The strut that swings a loader's arm pushes against an outrigger on the carriage's side. This note covers the outrigger's lower plate.

Datum: rear edge of the carriage's side wall, which is 70 mm wide; measure forward from that edge and outward from the wall's face. The strut's 20 mm trunnion pin stands at 97 forward, 342 outward, and its 56 mm flange takes three M6 screws on a 42 mm circle. A second plate 130 mm above holds the other trunnion, in line with it. A 10 mm web joins both plates, 47 to 57 forward and 202 mm long. At 122 forward, 232 outward, a 20 mm pin with a 29 mm head holds a link that pulls with up to 1 kN.

This plate's share of the strut's force is 1.0 kN in regular duty, reversing for 2.4 million swings, and 2.6 kN at peak. Quantity: 120 a year.

Reversing load makes the weld at the wall the critical place, so the plate takes 63 of the wall's 70 mm there. It flares to 89 mm just past the root, reaches 105 mm at the link's pin, and then tapers to the trunnion. In 10 mm S235 alone the root would see 1,000 N x 342 mm / 6,615 mm³ = 52 MPa in regular duty and 134 MPa at peak. The link's 1 kN can add 35 MPa. That is fine for the plate, but not for the seam: as the load reverses, 52 MPa becomes a range of 103 MPa, and even a full-penetration T-joint bears only about 67 MPa over 2.4 million swings. The seam would be overloaded by half. So the root is 25 mm thick: a 15 mm plate of the same outline is welded under its first 120 mm, and both join the wall with full penetration, the upper one bevelled from above and the lower one from below. The range is then 41 MPa, or 55 MPa with the link's pull. Regular duty must stay at 1.0 kN.

The sides of the two plates are flush and leave no ledge for a fillet, so the 15 mm plate's upper side edges are chamfered by 6 mm and the groove is filled with weld. Its outer end gets a fillet. There the 10 mm plate is 96 mm wide and sees a range of 29 MPa, or 36 MPa with the link's pull; a seam across the end of a welded-on plate bears about 47 MPa.

The rib behind the wall, in line with this plate, passes on the same load. Its designer is asked to thicken it downward from 10 to 25 mm, with full penetration at all its seams, and to have it welded in before the pivot's lower bracket, which lies 5 mm below it. The upper plate's root, also 63 mm wide, is overloaded in the same way. Its designer is asked for 25 mm and full penetration there and in its rib, with the extra 15 mm on top, since a damper lies below that rib; the cables that pass through the wall there, and their hole, must move up by 20 mm. The outrigger mustn't go into service with either rib or the upper root still at 10 mm.

The trunnion end has a 36 mm radius, which covers the pin's 56 mm flange with 8 mm to spare and leaves metal round the three M6 threads. The link's pin gets a lobe of 26 mm radius, with 16 mm of steel round its bore.

Both pieces are laser-cut. Welding would shift the bores, so both are reamed afterwards, the trunnion's in line with the plate above.

The part in build123d (millimetres):

```python
"""Outrigger bottom.

Forward is -x and outward is -y. The brief's datum, the wall's rear edge at its outer face, lies at x = -193, y = -158.
The 10 mm plate's underside is z = 0, and the root plate lies under it.
"""

import math
from build123d import *

PIVOT_X = -335
LINK_OFFSET = (20, -390)
WALL = 10
CAR_Y = 148
CHEEK_X = (-263, -193)
TRUNNION = (-290, -500)
TRUNNION_D = 20
TRUNNION_CIRCLE = 42
EYE_BORE = 20
ROOT_L, ROOT_T = 120, 15  # the plate welded under the root, for the seam at the wall
CUT = Mode.SUBTRACT


def polar(r, degrees, centre=(0, 0)):
    return centre[0] + r * math.cos(math.radians(degrees)), centre[1] + r * math.sin(math.radians(degrees))


def bolt_circle(d, count, start=0, centre=(0, 0)):
    return [polar(d / 2, start + 360 * k / count, centre) for k in range(count)]


def joined(arcs):
    """The face inside a row of corners and arcs (start, middle, end), with straight lines between them."""
    edges = []
    for (a, m, b), (following, _, _) in zip(arcs, arcs[1:] + arcs[:1]):
        if (b - a).length > 1e-6:
            edges.append(Edge.make_three_point_arc(a, m, b))
        if (following - b).length > 1e-6:
            edges.append(Edge.make_line(b, following))
    return Face(Wire(edges))


def heading(a, b):
    """The direction of the tangent from wheel a to wheel b (x, y, radius; a positive radius is passed anticlockwise)."""
    return math.degrees(math.atan2(b[1] - a[1], b[0] - a[0]) + math.asin((a[2] - b[2]) / math.dist(a[:2], b[:2])))


def wrap(*wheels):
    """The face inside a band laid anticlockwise round wheels (x, y, radius) and corners (x, y)."""
    wheels, arcs = [(*w, 0)[:3] for w in wheels], []
    for k, w in enumerate(wheels):
        start = heading(wheels[k - 1], w)
        turn = (heading(w, wheels[(k + 1) % len(wheels)]) - start) % 360
        arcs.append(tuple(Vector(*polar(w[2], start + f * turn - 90, w)) for f in (0, 0.5, 1)))
    return joined(arcs)


def holes(d, points):
    with Locations(*points):
        Circle(d / 2, mode=CUT)


OUTRIGGER_ROOT = -CAR_Y - WALL
LINK_FOOT = (PIVOT_X + LINK_OFFSET[0], LINK_OFFSET[1])


def outrigger_flange(*lobe):
    add(wrap((CHEEK_X[1] - 7, OUTRIGGER_ROOT), (CHEEK_X[0], OUTRIGGER_ROOT), (-295, OUTRIGGER_ROOT - 40), *lobe, (*TRUNNION, 36)))
    holes(TRUNNION_D, [TRUNNION])
    holes(6, bolt_circle(TRUNNION_CIRCLE, 3, 90, TRUNNION))


with BuildPart() as p:
    with BuildSketch():
        outrigger_flange((*LINK_FOOT, 26))
        holes(EYE_BORE, [LINK_FOOT])
    extrude(amount=WALL)
    # root plate: the same outline, cut off at ROOT_L from the wall; its side seams are filled flush
    with BuildSketch():
        outrigger_flange((*LINK_FOOT, 26))
        with Locations((TRUNNION[0], OUTRIGGER_ROOT - ROOT_L - 200)):
            Rectangle(400, 400, mode=CUT)
    extrude(amount=ROOT_T, dir=(0, 0, -1))

result = p.part
```
